- Keeps a toothed rim from running back while a hand relaxes, and lets a thumb release it.
- Datum: its own pivot at (0, 0); sizes in mm.
- Pivot pin 5 diameter, between cheeks 6.2 apart.
- Rim centre at (-27, 81.5): module 1 on a 141-tooth circle, tip radius 71, root radius 69.25, V teeth with 25° flanks. The gaps to hold are centred at 303.1° and 300.6°.
- A fixed 9 mm collar at (10.5, 6.5) passes through its area. The pawl needs to swing from -3.7° to +3.6°, and is seated in the gaps at +2.2°.
- A spring on a post at (6, -16.5) can push to the right at about (15, -15).
- The housing's right edge is at about x = 17. The thumb comes from outside it, in gloves.
- Load when seated: up to 3.8 kN.
- Yearly need: 8,000.

The teeth are above the pivot and the thumb is to the right of it, so one piece does both jobs: a toothed strut going up and a release tail going down. Metal injection moulding makes that outline in one shot. The steel is 42CrMo4 at 52 HRC, 5.7 mm thick.

Two teeth share the load. The outline is cut away round the collar with 0.3 mm of room, and two horns meet the collar at the ends of the swing, so no separate stop is needed. The price is a neck about 2.8 mm wide beside the collar: 3,800 / (2.8 x 5.7) = 240 MPa direct. Bending adds to that, and the neck is the place to test.

The tail's outer edge is at x = 19.2, about 2 mm outside the housing, with three flutes for a gloved thumb. Pressing it to the left lifts the teeth, and the spring on its inner side brings them back.

The part in FreeCAD (millimetres):

```python
"""Holding pawl, built about its own pivot.

PIVOT (the rim's centre), PAWL_COLLAR, HOLD_PIVOT, TAIL_IN, TAIL_OUT and TAIL_END are measured from the tool's handle pin, at (-28.5, -7) from that pivot.
"""

import math
import FreeCAD as App
import Part
from FreeCAD import Vector

PIVOT = Vector(1.5, 88.5, 0)
PAWL_COLLAR = Vector(39, 13.5, 0)
HOLD_PIVOT = Vector(28.5, 7, 0)
PAWL_T = 5.7
SWING_PLAY = 0.3
MODULE, TEETH, FLANK, BACKLASH = 1, 141, 25, 0.4  # even V teeth
TOOTH = 360 / TEETH
PITCH_R = MODULE * TEETH / 2
TIP_R, ROOT_R = PITCH_R + MODULE / 2, PITCH_R - 1.25 * MODULE  # stub teeth, hobbed to full depth and topped
COLLAR_D = 9
PAWL_PIN_D = 5
HOLD_DROP = 3.6
HOLD_LIFT = -3.7
HOLD_LEAD, HOLD_RIDE = 0.7, -2.2  # degrees: the rim runs back by the first on to the pawl, which is drawn lifted from its seat by the second
HOLD_GAPS = [k * TOOTH - HOLD_LEAD for k in (119, 118)]
HOLD_BACK, HOLD_HORNS = [(10.5, 4, 0), (10.5, 9, 0), (14.5, 16.5, 3), (14.5, 21.5, 1)], [(14, 2.8), (11.8, 11.6)]
HOLD_FRONT = [(8.8, 17.3, 2), (1.7, 8.3, 10), (-8.8, -2.6, 4.4)]
PAWL_PLAY, NOSE_PLAY = 0.1, 0.05
TAIL_IN, TAIL_OUT, TAIL_END, TAIL_ROUND = 42.8, 47.7, -9, 1
THUMB_RIBS, THUMB_PITCH, THUMB_FLUTE_D = 3, 2.5, 1.5
HORN_R = 0.5


def turned(point, angle):
    """The point turned about the origin, in degrees."""
    c, s = math.cos(math.radians(angle)), math.sin(math.radians(angle))
    return Vector(point.x * c - point.y * s, point.x * s + point.y * c, 0)


def rounded(corners):
    """Straight lines through the corners, each rounded to its radius; the first corner is sharp."""
    first = Vector(*corners[0][:2])
    last = first
    edges = []
    for before, (x, y, radius), after in zip(corners, corners[1:], corners[2:] + corners[:1]):
        point = Vector(x, y, 0)
        if radius == 0:
            edges.append(Part.LineSegment(last, point).toShape())
            last = point
            continue
        back = (Vector(*before[:2]) - point).normalize()
        ahead = (Vector(*after[:2]) - point).normalize()
        half = back.getAngle(ahead) / 2
        run = radius / math.tan(half)
        start, end = point + back * run, point + ahead * run
        middle = point + (back + ahead).normalize() * (radius / math.sin(half) - radius)
        edges.append(Part.LineSegment(last, start).toShape())
        edges.append(Part.Arc(start, middle, end).toShape())
        last = end
    edges.append(Part.LineSegment(last, first).toShape())
    return Part.Face(Part.Wire(edges))


def swing_room(collar, low, high):
    """Room for a collar beside a piece that swings about the origin: it touches only at the two ends of the swing."""
    short = math.degrees(SWING_PLAY / collar.Length)
    first, middle, last = short - high, -(low + high) / 2, -(low + short)
    half = COLLAR_D / 2 + SWING_PLAY
    bearing = math.degrees(math.atan2(collar.y, collar.x))

    def spot(angle, out, along=0):
        return turned(Vector(collar.Length + out, along, 0), bearing + angle)

    arcs = [
        Part.Arc(spot(first, half), spot(middle, half), spot(last, half)),
        Part.Arc(spot(last, half), spot(last, 0, half), spot(last, -half)),
        Part.Arc(spot(last, -half), spot(middle, -half), spot(first, -half)),
        Part.Arc(spot(first, -half), spot(first, 0, -half), spot(first, half)),
    ]
    return Part.Face(Part.Wire([arc.toShape() for arc in arcs])).extrude(Vector(0, 0, -PAWL_T))


def gap_half(r):
    # Half a tooth gap; the involute flanks are drawn straight
    return math.pi * MODULE / 4 + BACKLASH / 2 + (r - PITCH_R) * math.tan(math.radians(FLANK))


def nose(gaps, pivot, ride=0):
    """Corners of a pawl's teeth in these gaps of the rim, from the first driving face round to the last back."""
    tip, root = ROOT_R + 0.2, TIP_R + 0.25
    spots = [
        turned(Vector(r, side * (gap_half(r) - NOSE_PLAY), 0), gap)
        for gap in gaps
        for r, side in ((root, 1), (tip, 1), (tip, -1), (root, -1))
    ]
    points = [turned(PIVOT - pivot + spot, ride) for spot in spots]
    return [(p.x, p.y, 0.3) for p in points]


def holding_pawl():
    """Toothed strut and ribbed release tail; the collar between them stops the pawl both ways."""
    inner, outer, end = TAIL_IN - HOLD_PIVOT.x, TAIL_OUT - HOLD_PIVOT.x, TAIL_END - HOLD_PIVOT.y
    corners = [
        *HOLD_BACK,
        *nose(HOLD_GAPS, HOLD_PIVOT, HOLD_RIDE),
        *HOLD_FRONT,
        (inner, -6.5, 3),
        (inner, end, TAIL_ROUND),
        (outer, end, 0.8),
        (outer, 0, 4),
    ]
    body = rounded(corners).extrude(Vector(0, 0, -PAWL_T))
    body = body.cut(swing_room(PAWL_COLLAR - HOLD_PIVOT, HOLD_LIFT, HOLD_DROP))
    horns = [
        min(body.Edges, key=lambda edge: edge.CenterOfMass.distanceToPoint(Vector(x, y, -PAWL_T / 2)))
        for x, y in HOLD_HORNS
    ]
    body = body.makeFillet(HORN_R, horns)
    for k in range(THUMB_RIBS):
        spot = Vector(outer, end + THUMB_PITCH * (k + 1), -PAWL_T)
        body = body.cut(Part.makeCylinder(THUMB_FLUTE_D / 2, PAWL_T, spot))
    return body


pin_hole = Part.makeCylinder((PAWL_PIN_D + PAWL_PLAY) / 2, PAWL_T, Vector(0, 0, -PAWL_T))
pawl = holding_pawl().cut(pin_hole)

result = pawl
Part.show(result)
```
